A reusable funnel is clamped over a membrane, and this part carries that membrane. Heights are in mm from the membrane's underside.

The membrane is 47 across and 0.15 thick, and forceps must catch its edge. A loose porous disc, 38 x 3, supports it. From above, a gasket presses on a 41.5 circle.

The funnel's foot has a 50.2 bore, ends at -3 and needs centring.

Lever hooks pull up two opposite pins, 5 x 10, with up to 63 N each. The pins lie at -9.4, with ends 32 from the axis; the lever's side plates are 57.1 apart.

A stem, 12 outside and 9 inside, takes the filtrate straight down into a stopper whose top is at -36.6.

Vacuum reaches 85 kPa, and 40 N may press the funnel's rim 40 off the axis. Autoclaved at 121 °C; no crevices. 1,000 a year.

The membrane needs a flat seat that seals at its edge yet lets forceps in. The part is turned from 316, which bears the autoclave, and polished.

The seat is 47.4 mm across and 0.6 mm deep. A turned corner of R0.2 would leave only 47.0 mm flat and no play, so an end mill finishes it. Two flats, 22 mm from the axis, free 1.5 mm of the membrane's edge.

A recess 38.3 mm across and 3 mm deep sets the porous disc flush with the seat, so the gasket presses over solid steel. A cone below drains to the 9 mm bore.

The seat stands on a 50 mm table, which centres the funnel's foot with 0.2 mm of play. The body is 56 mm across, to pass between the lever's plates. Its pin holes are blind, 6.5 mm deep, and do not reach the liquid.

A 5 mm stub with the stem's own section allows a butt weld without a crevice.

The model, in build123d:

```python
"""Support base. z runs up from the underside of the 56 mm body; the membrane's underside, the brief's datum, is at z = 13.4."""

from build123d import *

SEAT_D = 47.4
SEAT_DEPTH = 0.6
OPEN_D = 38
TABLE_D, SUPPORT_T, SUPPORT_BORE = 50, 3, OPEN_D + 0.3  # the seat lies on a raised table, round a porous disc
NOTCH_R, NOTCH_DEPTH = 22, 1.2  # two flats leave the membrane's edge free for forceps
STEM_D = 12
STEM_WALL = 1.5
STUB_L = 5
HOLDER_D, HOLDER_H, HOLDER_STEP = 56, 14, 10
PIN_D = 5
PIN_IN = 6
PIN_Z = 4


def shape(points, plane=Plane.XY):
    """A polygon; a third number rounds that corner."""
    with BuildSketch(plane) as s:
        Polygon(*[p[:2] for p in points], align=None)
        for x, y, r in (p for p in points if len(p) == 3):
            fillet(s.vertices().sort_by_distance((x, y, 0))[0], r)
    return s.sketch


def profile(points):
    """The half section of a round piece, from (diameter, z) points."""
    return shape([(d / 2, *rest) for d, *rest in points], Plane.XZ)


def flats(reach, z0, z1):
    """What two flats at y = +-reach take away."""
    with BuildPart() as p:
        with Locations((0, reach, z0)):
            Box(60, 10, z1 - z0, align=(Align.CENTER, Align.MIN, Align.MIN))
        mirror(about=Plane.XZ)
    return p.part


def table(h, way):
    """Profile points of a steel table whose rim is at h: the seat for a 47 mm membrane, the porous disc's recess, and a cone down to the passage."""
    seat, shelf = h - SEAT_DEPTH, h - SEAT_DEPTH - SUPPORT_T
    return [(TABLE_D, h - 1.5), (TABLE_D - 1, h), (SEAT_D, h), (SEAT_D, seat), (SUPPORT_BORE, seat), (SUPPORT_BORE, shelf), (OPEN_D - 2.5, shelf), (way, shelf - 3.5)]


def notches(seat):
    return flats(NOTCH_R, seat - NOTCH_DEPTH, seat + SEAT_DEPTH)


def pin_holes(z):
    """Two blind holes for grooved pins, opposite each other, with the drill's point."""
    floor = HOLDER_D / 2 - PIN_IN - 0.5
    with BuildPart() as p:
        revolve(shape([(0, floor - 0.3 * PIN_D), (PIN_D / 2, floor), (PIN_D / 2, HOLDER_D), (0, HOLDER_D)], Plane.XY.offset(z)), Axis((0, 0, z), (0, 1, 0)))
        mirror(about=Plane.XZ)
    return p.part


d, step, bore = HOLDER_D, HOLDER_STEP, STEM_D - 2 * STEM_WALL
with BuildPart() as p:
    revolve(profile([(bore, -STUB_L), (STEM_D, -STUB_L), (STEM_D, 0, 1),  # a stub of the stem's section, for a butt weld
                     (d - 1.6, 0), (d, 0.8), (d, step - 0.3), (d - 0.6, step), (TABLE_D, step), *table(HOLDER_H, bore)]), Axis.Z)
    add([pin_holes(PIN_Z), notches(HOLDER_H - SEAT_DEPTH)], mode=Mode.SUBTRACT)

result = p.part
```
